The print head of a desktop printer hangs on this part, which rolls along a level 20 x 20 beam. Seen from the front, with the beam's centre as datum, x right and z up:

Three 24 mm V-wheels grip the beam, so their M5 axles lie 20 above or below its centre. One spacer is eccentric, with a 7.1 mm spigot and 0.6 throw; all seat your part 13.5 in front of the beam's centre. The hotend has two M3 screws at x 13 and 27, z 2.8. The fan shroud has two at (-3, 21) and (-19.5, -2). Behind, a belt anchor stands on two posts with M3 screws at x ±24.5, z -24.5. There is no room for nuts on these in front; the eccentric's axle has its M5 nut and washer there.

At the left end of travel a fixed finger, 21 to 22.5 below the centre, stops the carriage, and a switch waits at beam height. Head mass 0.3 kg, belt pull 44 N at most. 3,000 a year.

Everything bolts on from the front or the back of one plane, so a flat plate is enough. It is 3 mm DC01, laser-cut, tapped and powder-coated. So that no nuts are needed on either side, the six M3 holes are tapped in the plate itself, and 3 mm gives six turns of thread. Aluminium would be lighter, but these threads are opened at repairs, and steel wears less.

Two wheels run on top of the beam, 40 mm apart, and one below, midway between them. All three touch once the eccentric is set, which takes up 0.6 mm of the beam's tolerance either way. The upper axle holes are 5.3 mm, close on the M5. The lower one is 7.2 mm and set 0.6 mm to the side, for the eccentric that presses its wheel up. Powder lays about 0.07 mm on each wall, which would leave this hole 7.06 mm, too tight for the 7.1 mm spigot, and would clog the threads. So this hole and the six M3 holes are closed with silicone plugs while the plate is coated. Their walls stay bare steel, which will do indoors, under the spigot and the screws.

The plate is 60 wide and 61 high. On the right it ends 4 mm beyond the hotend's outer screw, and below 3.5 mm beyond the anchor's. Its left edge is straight, so that the same edge meets both the switch and the finger.

The model, in CadQuery:

```python
"""X carriage. x and z run from the brief's datum; y runs to the rear, and the beam's centre lies at y = -26."""

import cadquery as cq

SIDES = (-1, 1)
PLATE = 2.5
HEAVY = 3
MODULE = 20
HALF = MODULE / 2
NOZZLE_U = 20
NOZZLE_DROP = 42
WHEEL_RIB = 1
BEARING_625 = (5, 8.5, 16, 5)
HUB = WHEEL_RIB / 2 + BEARING_625[3]
TRACK = 10  # from the beam's face to the axle
AXLE_HOLE = 5.3  # close, so that the eccentric keeps its throw for the beam's tolerance
SPACER_L = 8
ECC_THROW = 0.6
ECC_HOLE = 7.2  # plugged while the plate is coated, as are the six M3 threads
STAND = HUB + SPACER_L  # from a wheel's middle to its plate
NARROW_TRACK = HALF + TRACK
X_WHEEL_U = 20
PLATE_Y = -STAND - PLATE  # rear face of the beam
BEAM_Y = PLATE_Y - HALF
CARRIAGE_Y = BEAM_Y - STAND - HEAVY  # front of the X carriage
CARRIAGE_LEFT, CARRIAGE_RIGHT, CARRIAGE_TOP, CARRIAGE_LOW = -29, 31, 33, -28
ANCHOR_U = 24.5
ANCHOR_W = CARRIAGE_LOW + 3.5
ANCHOR_HOLES = [(s * ANCHOR_U, ANCHOR_W) for s in SIDES]
NOZZLE_CONE = 2.5
NOZZLE_HEX = 2.5
NOZZLE_THREAD = 6
BREAK_THREAD = 6.5
BREAK_NECK = 3
BREAK_Z = NOZZLE_CONE + NOZZLE_HEX + NOZZLE_THREAD
SINK_Z = BREAK_Z + BREAK_THREAD + BREAK_NECK
SINK_SCREW_X = 7
SINK_SCREW_H = 24.3
SINK_SCREW_W = SINK_Z + SINK_SCREW_H - NOZZLE_DROP
SHROUD_SCREWS = [(-3, 21), (-19.5, -2)]


carriage = (
    cq.Workplane("XZ", origin=(0, CARRIAGE_Y, 0))
    .moveTo((CARRIAGE_LEFT + CARRIAGE_RIGHT) / 2, (CARRIAGE_LOW + CARRIAGE_TOP) / 2)
    .rect(CARRIAGE_RIGHT - CARRIAGE_LEFT, CARRIAGE_TOP - CARRIAGE_LOW)
    .extrude(-HEAVY)
    .edges("|Y").edges("<Z").fillet(2)
    .edges("|Y").edges(">Z").fillet(6)
    .pushPoints([(s * X_WHEEL_U, NARROW_TRACK) for s in SIDES])
    .hole(AXLE_HOLE)
    .pushPoints([(ECC_THROW, -NARROW_TRACK)])
    .hole(ECC_HOLE)
    .pushPoints(SHROUD_SCREWS + ANCHOR_HOLES + [(NOZZLE_U + s * SINK_SCREW_X, SINK_SCREW_W) for s in SIDES])
    .hole(3)
)

result = carriage
```
